Job: keep a thrust bearing from being pushed out of its plate. All positions are from the bearing's axis, on the plate's outer face.

The bearing's outer ring is 22 mm across and level with that face. The ring's own face starts at 19 mm; seals and the turning inner ring lie inside it. A 10 mm washer and a screw head turn at the centre.

The plate is 42 mm wide. It offers four M3 threads on a 29 mm circle: two level with the axis, left and right, and two 60° below those. They take button-head screws with 5.7 mm heads, and have 7 mm of thread. The face ends at a step 7 mm above the axis, so there is nothing to fasten to higher up.

The bearing pushes outward with 400 N in work and 1,200 N in a stall. Yearly need: 1,000 pieces, for dry indoor use.

Since the plate's face ends 7 mm above the axis, a full ring has nothing to hold it at the top. I make a horseshoe, laser cut from 2 mm 304 sheet and tumbled. It is 38 mm wide, and its arms end 4.5 mm above the axis. They must pass the axis, or the thrust would fall outside the held arc and tip the bearing.

The 18 mm opening clears the turning washer by 4 mm. Up to 3 mm above the axis, the sheet covers the full width of the outer ring's face.

The thrust acts level with the two upper screws, so I count on those alone: 600 N each in a stall. The ring pushes about 1.5 mm inside the edge of each screw head. Over some 10 mm of sheet that gives about 140 MPa, below the roughly 205 MPa yield of 304. A stall test should confirm it. The lower screws keep the sheet flat on the ring.

The part in CadQuery (millimetres):

```python
"""Bearing retainer. About the bearing's axis, open toward +y, which is up."""

import math
import cadquery as cq

CLEARANCE = {2.5: 2.7, 3: 3.4, 4: 4.5, 5: 5.5}
RETAINER_W = 38  # a horseshoe
RETAINER_TOP = 4.5  # its arms end so far above the axis
RETAINER_T = 2
RETAINER_R = 1
RETAINER_HOLE = 18
RETAINER_CIRCLE = 29  # of its screws
RETAINER_ANGLES = (0, -60, -120, -180)
RETAINER_SCREW = 3
RETAINER_HOLES = [(RETAINER_CIRCLE / 2 * math.cos(math.radians(a)), RETAINER_CIRCLE / 2 * math.sin(math.radians(a))) for a in RETAINER_ANGLES]

retainer = (
    cq.Workplane("XY")
    .moveTo(RETAINER_W / 2, 0)
    .lineTo(RETAINER_W / 2, RETAINER_TOP)
    .lineTo(RETAINER_HOLE / 2, RETAINER_TOP)
    .lineTo(RETAINER_HOLE / 2, 0)
    .threePointArc((0, -RETAINER_HOLE / 2), (-RETAINER_HOLE / 2, 0))
    .lineTo(-RETAINER_HOLE / 2, RETAINER_TOP)
    .lineTo(-RETAINER_W / 2, RETAINER_TOP)
    .lineTo(-RETAINER_W / 2, 0)
    .threePointArc((0, -RETAINER_W / 2), (RETAINER_W / 2, 0))
    .close()
    .extrude(RETAINER_T)
    .edges("|Z and >Y")
    .fillet(RETAINER_R)
    .faces(">Z")
    .workplane(origin=(0, 0, 0))
    .pushPoints(RETAINER_HOLES)
    .hole(CLEARANCE[RETAINER_SCREW])
)

result = retainer
```
